- Brings a 7 mm round cable with three cores into a sealed thruster and keeps water out, both round the jacket and along the cores. It also takes an occasional tug.
- Datum: the nose cap's outer face. The cap is anodised aluminium, with a 17 mm bore through 7 mm of wall. At its inner end is a square pocket, 19.2 mm wide with 4 mm corners, 1.5 mm deep.
- A nut threaded M16 x 1 sits on the outer face. Its thread is 3.5 mm long and its roof is 5 mm out.
- The roof pushes a 1.5 mm thick, 10.8 mm ring onto a rubber bush, 7 x 11 x 6, which wants 0.6 mm of squeeze.
- One 14 x 1.5 O-ring seals the cap's bore.
- Resin goes round the jacket's end and the insulated cores, which then curl away inside the nose.
- Sea water, 30 m deep. Yearly need: 500.

Three leak paths meet here: round the gland, round the jacket and along the cores. One turned piece of 6061 deals with all of them, and it is anodised like the cap it touches.

The body is 16.94 mm, with a groove that leaves the O-ring 1.2 mm of its 1.5 mm. It goes in from inside, so its flange passes a tug on the cable to the cap, and the nut holds it against the water's pressure. The flange is turned to 21 mm and milled to 19 mm square. It drops into the cap's pocket and can't turn while the nut is tightened, so the cable isn't twisted.

The bush sits in an 11 mm bore whose floor is 1.9 mm below the cap's face. With the ring on top, the nut's roof squeezes it by exactly 0.6 mm when the nut seats. A 7.2 mm hole leads the jacket on into a cup, 11 mm across and 10 mm deep, for the resin. The bush closes the bottom of that cup, so it can be filled standing upright.

The model, in build123d:

```python
"""Cable gland. z = 0 is level with the nose cap's outer face."""

from build123d import *

BREAK = 0.3  # broken edges
JOINT_PLAY = 0.06
GROOVE_W = 2.1
GROOVE_DEPTH = 1.2
RELIEF_L = 2
NOSE_WALL = 7
GLAND_M = 16
GLAND_BORE = 17
GLAND_GROOVE_FROM = 1.8
GLAND_NECK_D = GLAND_BORE - 2 * GROOVE_DEPTH
NUT_DEPTH = 5
STUB_L = 4.5
FLANGE_D, FLANGE_FLATS, FLANGE_T = 21, 19, 2
BUSH_D, BUSH_L, BUSH_SQUEEZE = 11, 6, 0.6  # BUSH_L is the bush's free length
FOLLOWER_T = 1.5
BUSH_FROM = NUT_DEPTH - FOLLOWER_T + BUSH_SQUEEZE - BUSH_L
JACKET_HOLE_D, JACKET_HOLE_L = 7.2, 1.5
CUP_D = 11
CUP_L = 10
CUP_OUTSIDE = 14
CUP_FLOOR = BUSH_FROM - JACKET_HOLE_L
CUP_RIM = CUP_FLOOR - CUP_L

crest, neck, land, flange, tail = GLAND_M / 2, GLAND_NECK_D / 2, (GLAND_BORE - JOINT_PLAY) / 2, FLANGE_D / 2, CUP_OUTSIDE / 2
seat, hole, cup, groove, back = BUSH_D / 2, JACKET_HOLE_D / 2, CUP_D / 2, GLAND_GROOVE_FROM - NOSE_WALL, -NOSE_WALL - FLANGE_T
outside = [(neck, STUB_L), (crest, STUB_L - crest + neck), (crest, 0), (neck, 0), (neck, -RELIEF_L), (land - BREAK, -RELIEF_L), (land, -RELIEF_L - BREAK),
           (land, groove + GROOVE_W), (neck, groove + GROOVE_W), (neck, groove), (land, groove), (land, -NOSE_WALL),
           (flange - BREAK, -NOSE_WALL), (flange, -NOSE_WALL - BREAK), (flange, back), (tail, back), (tail, CUP_RIM)]
inside = [(cup + BREAK, CUP_RIM), (cup, CUP_RIM + BREAK), (cup, CUP_FLOOR), (hole, CUP_FLOOR), (hole, BUSH_FROM), (seat, BUSH_FROM), (seat, STUB_L - BREAK), (seat + BREAK, STUB_L)]
with BuildPart() as gland:
    with BuildSketch(Plane.XZ):
        Polygon(*outside, *inside, align=None)
    revolve(axis=Axis.Z)
    Box(FLANGE_FLATS, FLANGE_FLATS, 4 * CUP_L, mode=Mode.INTERSECT)

result = gland.part
```
